We need 200 a year of an upright wall that parts an open well from an exhaust passage. Room air is on one side; hot spent gas with silica powder is on the other. Measure from the middle of its bottom edge, in mm.

- A floor plate of the well, 8 thick and 312 long, is welded along the bottom, flush with the edge.
- End walls stand at 156 either way. They and the passage's deck stop at height 191.
- Above that a hood is welded to the outer face. Its outside reaches 92.1 either way at height 191, and narrows in a straight line to 30.5 at its top, height 279.
- Two small plates, 2 thick, shut the passage's ends. Each has a tab 8 wide, centred 147 out, with its underside at height 22.5.
- A lifting lug 24 wide stands on the top edge and pulls up with 200 N.

One flat sheet can do two jobs here: wall of the well below the deck, and inner face of the hood above it. Made in one piece, it has no seam at deck height, where gas could leak into the well.

It is laser cut from 2 mm 304, which welds readily to its neighbours. The outline is 312 mm wide up to height 191, steps in to the hood's foot, then follows the hood's outside to 279 mm, so that the weld runs along a flush edge.

Two slots of 8.15 × 2.15 mm take the tabs of the small plates. The 0.15 mm of play lets them slip in, and they hold the plates at the right height for welding.

The lug's pull is small: 200 N over 24 × 2 mm is 4.2 MPa.

The model, in CadQuery:

```python
"""Vent wall. Parts the well from an exhaust passage, and rises as the hood's inner face.

Drawn flat, with height along Y; the bottom edge lies at Y = 25, not at 0.
"""

from math import radians, sin, tan
import cadquery as cq

SHEET = 2
WELD_PLAY = 0.15
HALF_L = 158
RIM = 216
VENT_END = HALF_L - SHEET
BASE_Z = 25
FLOOR_TAB = 8
HOOD_TOP = 304
HOOD_CROWN = 30
HOOD_SLOPE = 55
CROWN_Z = HOOD_TOP - SHEET / 2
RISER_Y = 134
RISER_INSET = 8
SHIELD_END_T = 12
SHIELD_TOP = 47
SHIELD_L = 2 * (RISER_Y - RISER_INSET)
HANG_PLAY = 0.5
FLOOR_Y, FLOOR_Z = SHIELD_L / 2 + SHIELD_END_T, SHIELD_TOP + HANG_PLAY
FLOOR_MID = (FLOOR_Y + VENT_END) / 2


def hood_outside(z):
    """Half the hood's length at a height, over its outer faces."""
    return HOOD_CROWN + (CROWN_Z - z) / tan(radians(HOOD_SLOPE)) + SHEET / 2 / sin(radians(HOOD_SLOPE))


half = [(VENT_END, BASE_Z), (VENT_END, RIM), (hood_outside(RIM), RIM), (hood_outside(HOOD_TOP), HOOD_TOP)]
slot_h = SHEET + WELD_PLAY
wall = (
    cq.Workplane("XY")
    .polyline(half + [(-y, z) for y, z in reversed(half)])
    .close()
    .extrude(SHEET)
    .pushPoints([(y, FLOOR_Z + slot_h / 2) for y in (-FLOOR_MID, FLOOR_MID)])
    .rect(FLOOR_TAB + WELD_PLAY, slot_h)
    .cutThruAll()
)

result = wall
```
